Two AAA cells, up to 10.5 x 44.5 mm, lie side by side in a toy's belly, put in from below. This part holds them. Datum: bay middle, on the toy's seam plane, at the underside of the gear case that covers the part; x rearward.
- Cell axes: 6.7 down, 5.4 to each side.
- Contacts: 0.2 mm strip, 7.4 wide per cell, one piece in front, two behind; 1 mm humps, springs 5.4 across needing 2.3 of length. Their 3 mm tags come out on top.
- A reversed cell must not touch a hump.
- Body sockets both sides, x −10 and 11: 9.1 wide, from 15.9 to 18.8 out, 1.2 high for this part. The body's shell is 1.5 thick, and TORSO in the program is its outside; this part's walls end 0.15 short of its inside.
- Door: M2 steel screw from below at x −0.8, 15 left, tip 0.5 down. Round it the door has a post, 4.6 across, up to 4.3 down, on a 6.8 tube up to 9.3 down. Two 1.2 mm hooks, x ±7.5, 9.6 to 14.4 right, top 10.6 down.
- Two 0.9 mm wires pass over x 22.5, 10 right.
- Springs push 4 N each. 200,000 a year.

Adding up the length gives 44.5 for the cell, 1 for the hump, 0.2 for the strip behind the spring and 2.3 for the spring: a bay of 48 mm. It is 22 wide, under a 1.2 mm ceiling, with a low rib between the cells.

At both ends, rails hold the edges of the contacts, which slide up from below. The rails stand 1.45 mm off the wall with 5.8 mm windows. A cell's plus button passes through. The flat end of a reversed cell stops on them, 0.45 short of the hump. The tags pass through slots and are folded into shallow pockets on top.

The door's screw is undone many times, which would wear out a plastic thread, so a steel nut is pressed into a hexagonal pocket from above. The gear case then shuts it in. Four flat tabs slide into the body's sockets, so the tray needs no screws. Notches clear the hooks, and a barbed fork on top holds the wires.

All but the nut comes out of one ABS injection moulding. A 4 mm opening in the front wall lets the mould's steel in behind the middle rail. If it were cut before the rails are added, they would fill it again and leave only a tongue 0.6 mm thick and 8.2 deep to form the slot there, too frail for this number of parts. So it is cut after them, through the whole wall and up to the ceiling, and the steel is 1.8 thick.

The model, in CadQuery:

```python
"""Battery tray, drawn in the toy's own frame: x rearward, y to the right, z up. The brief's datum lies at (1.5, 0, 36.2)."""

import math
import cadquery as cq

WALL, RIB = 1.5, 1.2
DRAFT, FIT_DRAFT = 0.75, 0.6  # on walls and bosses; on the contact rails
SEAM = 0.1  # gap round a cap, door or insert
PLAY = 0.2  # running fits, on the diameter
GRIP = 0.04  # light press fits, on the diameter
LEAD = 0.3  # the chamfer on bores, pegs and tabs
FAR = 80  # how far a cutting sketch reaches past the work
CLEAR_D = 2.4
TUBE_D = 6.8
# side outline, half widths, fullness below and above, skew
TORSO = (((37.5, 43), (32.3, 62.2), (18, 69), (1, 69.2), (-16, 69), (-30, 63.5), (-35.5, 50), (-33.5, 38.5), (-27, 26), (-14, 19), (3, 17), (20, 17.4), (32.7, 24.6)),
         ((-30, 17.5), (-12, 24.6), (10, 22.8), (28, 18.4)), (2.4, 2.25), -0.05)
CELL_Y = 5.4
CELL_Z = 29.5
BAY_X, BAY_L, BAY_W, BAY_TOP, BAY_WALL = 1.5, 48, 22, 35, 1.2
DOOR_TAB_X = 0.7
DOOR_SCREW_Y, DOOR_SCREW_Z = -15, 25.7
DOOR_RIBS, DOOR_HOOK = (-6, 9), (9.6, 14.4, 25.6)  # their x; from y, to y and top of the hooks
CONTACT_W = 7.4
FINGER_W = 5.4
CONTACT_SLOT = 1
CONTACT_HUMP = 1
CONTACT_TAG = 3
RAIL_SLOT, RAIL_GAP, GUARD_PROUD = 0.3, 5.8, 0.45  # rails hold both edges of each contact, and keep a reversed cell off a plus hump
DOOR_SCREW_L = 10
CAPTIVE_L = 5
NUT_FLATS, NUT_T, NUT_BOSS_D = 4, 1.6, 7.2  # the gear case shuts the nut in, within reach of the screw
TAG_SUNK = 0.35
DIVIDER_H, CORE_WINDOW = 2.5, 4  # the rib between the cells; the opening that lets the mould's steel in behind the front contact's middle rail
MOUNTS, MOUNT_W, MOUNT_Y, MOUNT_REACH = (-8.5, 12.5), 9, 15.9, 3  # tabs of tray and gear case, and their sockets
FORK_SLOT, FORK_L, FORK_BARB = 1.1, 2.5, 0.15  # wires are pressed down into forks
TRAY_FORK = (24, 10, 90, 4)
SLOPE, FIT_SLOPE = (math.tan(math.radians(angle)) for angle in (DRAFT, FIT_DRAFT))
CASE_Z = BAY_TOP + BAY_WALL
DOOR_BOSS_Z = DOOR_SCREW_Z + BAY_WALL + DOOR_SCREW_L - CAPTIVE_L
NUT_Z = DOOR_BOSS_Z + BAY_WALL


def polar(radius, angle):
    return radius * math.cos(math.radians(angle)), radius * math.sin(math.radians(angle))


CONTACT_PLACES = [cq.Location((BAY_X + BAY_L / 2, side * CELL_Y, BAY_TOP), (0, 0, 180)) for side in (-1, 1)]
BRIDGE_PLACE = cq.Location((BAY_X - BAY_L / 2, 0, BAY_TOP))


def guide(points):
    """A closed spline through the points, as a fine polygon."""
    knots = [cq.Vector(*p) for p in points]
    ahead, behind = knots[1] - knots[0], knots[0] - knots[-1]
    way = (ahead * ahead.Length**-2 + behind * behind.Length**-2).normalized()
    curve = cq.Edge.makeSpline([*knots, knots[0]], tangents=[way, way], scale=False)
    return [(p.x, p.y) for p in curve.positions([k / 900 for k in range(900)])]


def plan(widths, first, last):
    """The outline across a body: an ellipse from first to last, swollen to pass through the half widths."""
    middle, reach = (first + last) / 2, (last - first) / 2

    def swell(u):
        return sum(w / math.sqrt(1 - ((a - middle) / reach) ** 2) * math.prod((u - b) / (a - b) for b, _ in widths if b != a) for a, w in widths)

    return [(u := middle + reach * math.cos(t), swell(u) * math.sin(t)) for t in (k * math.pi / 450 for k in range(900))]


def inset(line, depth):
    """A closed polygon, moved inward."""
    ring = list(zip(line[-1:] + line, line, line[1:] + line[:1]))
    depth *= math.copysign(1, sum(p[0] * q[1] - q[0] * p[1] for _, p, q in ring))
    return [(p[0] - depth * (q[1] - o[1]) / math.dist(o, q), p[1] + depth * (q[0] - o[0]) / math.dist(o, q)) for o, p, q in ring]


def span(line, share):
    """The station at that share of a closed polygon's length, and its two sides there."""
    u = min(line)[0] + share * (max(line)[0] - min(line)[0])
    hits = [p[1] + (q[1] - p[1]) * (u - p[0]) / (q[0] - p[0]) for p, q in zip(line, line[1:] + line[:1]) if (p[0] < u) != (q[0] < u)]
    return u, min(hits), max(hits)


def lofted(form, depth=0):
    """The solid of a form, that deep under its skin: 25 sections, hung on the side outline and the plan."""
    outline, widths, fullness, skew = form
    side = guide(outline)
    side, top = inset(side, depth), inset(plan(widths, min(side)[0], max(side)[0]), depth)
    sections = []
    for k in range(25):
        share = (1 - math.cos(math.radians(3 + 7.25 * k))) / 2
        (u, low, high), half, points = span(side, share), span(top, share)[2], []
        for j in range(24):
            s, c = polar(1, 15 * j)
            n = fullness[c > 0]
            r = (abs(c) ** n + abs(s) ** n) ** (-1 / n)
            v = (low + high) / 2 + (high - low) / 2 * (r * c + skew * (1 - (r * c) ** 2))
            points.append(cq.Vector(u, half * r * s, v))
        sections.append(cq.Wire.assembleEdges([cq.Edge.makeSpline(points, periodic=True, parameters=list(range(25)))]))
    return cq.Solid.makeLoft(sections)


def wedge(plane, width, height, length, draft=SLOPE):
    """A rib or core blade that widens by its draft."""
    return (
        cq.Workplane(plane)
        .rect(width, height)
        .workplane(offset=length)
        .rect(width + 2 * draft * length, height + 2 * draft * length)
        .loft(ruled=True)
    )


def wire_fork(x, y, turn, height, z):
    """Two barbed fingers that hold wires one above the other."""
    half, lean = FORK_SLOT / 2, SLOPE * height
    return (
        cq.Workplane("YZ")
        .polyline([(half - lean, 0), (half + RIB, 0), (half + RIB - lean, height), (half + LEAD, height), (half - FORK_BARB, height - 0.7), (half, height - 1)])
        .close()
        .extrude(FORK_L, both=True)
        .mirror("XZ", union=True)
        .intersect(wedge("XY", FORK_L, FAR, height, -SLOPE))
        .rotate((0, 0, 0), (0, 0, 1), turn)
        .translate((x, y, z))
    )


def hanging(x, y, z):
    """A work plane that looks down."""
    return cq.Plane(origin=(x, y, z), xDir=(1, 0, 0), normal=(0, 0, -1))


def mount_tabs(z, thickness):
    return (
        cq.Workplane("XY", origin=(0, 0, z))
        .pushPoints([(x, 0) for x in MOUNTS])
        .rect(MOUNT_W, 2 * (MOUNT_Y + MOUNT_REACH - PLAY))
        .extrude(thickness)
        .edges("|Z")
        .chamfer(2 * LEAD)
    )


def contact_rails(end):
    """Across one end of the bay: a bar with a window for each cell, and behind it the slots that the contacts slide up."""
    proud, back = CONTACT_HUMP + GUARD_PROUD, BAY_X + end * BAY_L / 2
    middle = hanging(back, 0, BAY_TOP)
    rails = wedge(middle, 2 * proud, BAY_W + WALL, BAY_TOP - CELL_Z + FINGER_W / 2, -FIT_SLOPE)
    for y in (-CELL_Y, CELL_Y):
        cell = hanging(back, y, BAY_TOP)
        rails = rails.cut(wedge(cell, 3 * proud, RAIL_GAP, FAR / 4))
        rails = rails.cut(wedge(cell, 2 * RAIL_SLOT, CONTACT_W + PLAY, FAR / 4, FIT_SLOPE))
    if end < 0:
        rails = rails.cut(wedge(middle, 2 * RAIL_SLOT, 2 * CELL_Y, FAR / 4, FIT_SLOPE))
    return rails


# the bay, open below
bay = hanging(BAY_X, 0, BAY_TOP)
tray = (
    cq.Workplane("XY", origin=(BAY_X, 0, BAY_TOP))
    .box(BAY_L + 2 * WALL, BAY_W + 2 * WALL, BAY_WALL, centered=(True, True, False))
    .union(wedge(bay, BAY_L + 2 * WALL, BAY_W + 2 * WALL, FAR / 4, -SLOPE))
    .cut(wedge(bay, BAY_L, BAY_W, FAR / 4))
)
divider = cq.Workplane("XY", origin=(BAY_X, 0, BAY_TOP - DIVIDER_H)).box(
    BAY_L - 2 * CONTACT_HUMP, RIB, DIVIDER_H, centered=(True, True, False)
)
tray = tray.union(divider)
for end in (-1, 1):
    tray = tray.union(contact_rails(end))
# cut after the rails, which would fill it again
tray = tray.cut(wedge(hanging(BAY_X - (BAY_L + WALL) / 2, 0, BAY_TOP), WALL + PLAY, CORE_WINDOW, FAR / 4))
tray = tray.intersect(cq.Workplane(obj=lofted(TORSO, WALL + 0.15)))

tray = tray.union(mount_tabs(BAY_TOP, BAY_WALL))
wall, socket = (BAY_W + WALL) / 2, MOUNT_Y - PLAY
for x in MOUNTS:  # gussets
    for side in (-1, 1):
        tray = tray.union(wedge(hanging(x, side * (wall + socket) / 2, BAY_TOP), RIB, socket - wall, socket - wall, -SLOPE))

# the boss for the door's screw
boss_h = CASE_Z - DOOR_BOSS_Z
boss = cq.Solid.makeCone(
    NUT_BOSS_D / 2, NUT_BOSS_D / 2 - SLOPE * boss_h, boss_h,
    cq.Vector(DOOR_TAB_X, DOOR_SCREW_Y, CASE_Z), cq.Vector(0, 0, -1),
)
tray = tray.union(cq.Workplane(obj=boss))
tray = tray.cut(wedge(hanging(DOOR_TAB_X, DOOR_SCREW_Y, DOOR_BOSS_Z), TUBE_D + 0.8, TUBE_D + 3, FAR / 4))
screw = cq.Workplane("XY", origin=(DOOR_TAB_X, DOOR_SCREW_Y, DOOR_BOSS_Z)).circle(CLEAR_D / 2).extrude(BAY_WALL)
lead_in = cq.Solid.makeCone(
    CLEAR_D / 2 + LEAD, CLEAR_D / 2 - SEAM, LEAD + SEAM,
    cq.Vector(DOOR_TAB_X, DOOR_SCREW_Y, DOOR_BOSS_Z), cq.Vector(0, 0, 1),
)
tray = tray.cut(screw).cut(cq.Workplane(obj=lead_in))

# the nut is pressed down onto its floor
funnel_h = CASE_Z - NUT_Z - NUT_T
nut_d = (NUT_FLATS - GRIP) / math.cos(math.radians(30))  # over the corners
mouth_d = nut_d + 2 * funnel_h * math.tan(math.radians(5)) / math.cos(math.radians(30))
pocket = cq.Workplane("XY", origin=(DOOR_TAB_X, DOOR_SCREW_Y, NUT_Z)).polygon(6, nut_d).extrude(NUT_T)
funnel = (
    cq.Workplane("XY", origin=(DOOR_TAB_X, DOOR_SCREW_Y, NUT_Z + NUT_T))
    .polygon(6, nut_d)
    .workplane(offset=funnel_h)
    .polygon(6, mouth_d)
    .loft(ruled=True)
)
tray = tray.cut(pocket).cut(funnel)

tray = tray.union(wire_fork(*TRAY_FORK, CASE_Z))
for x in DOOR_RIBS:
    tray = tray.cut(wedge(hanging(x, BAY_W / 2, DOOR_HOOK[2] + 1), RIB + 0.6, 3 * WALL, FAR / 4))

# slots for the contacts' tags, which are bent over outward
slot = cq.Workplane("XY").box(CONTACT_SLOT, CONTACT_TAG + SEAM, BAY_WALL, centered=(False, True, False))
recess = cq.Workplane("XY", origin=(-2 * WALL, 0, BAY_WALL - TAG_SUNK)).box(
    2 * WALL, CONTACT_TAG + SEAM, TAG_SUNK, centered=(False, True, False)
)
for place in (*CONTACT_PLACES, BRIDGE_PLACE):
    for tool in (slot, recess):
        tray = tray.cut(cq.Workplane(obj=tool.val().moved(place)))

result = tray
```
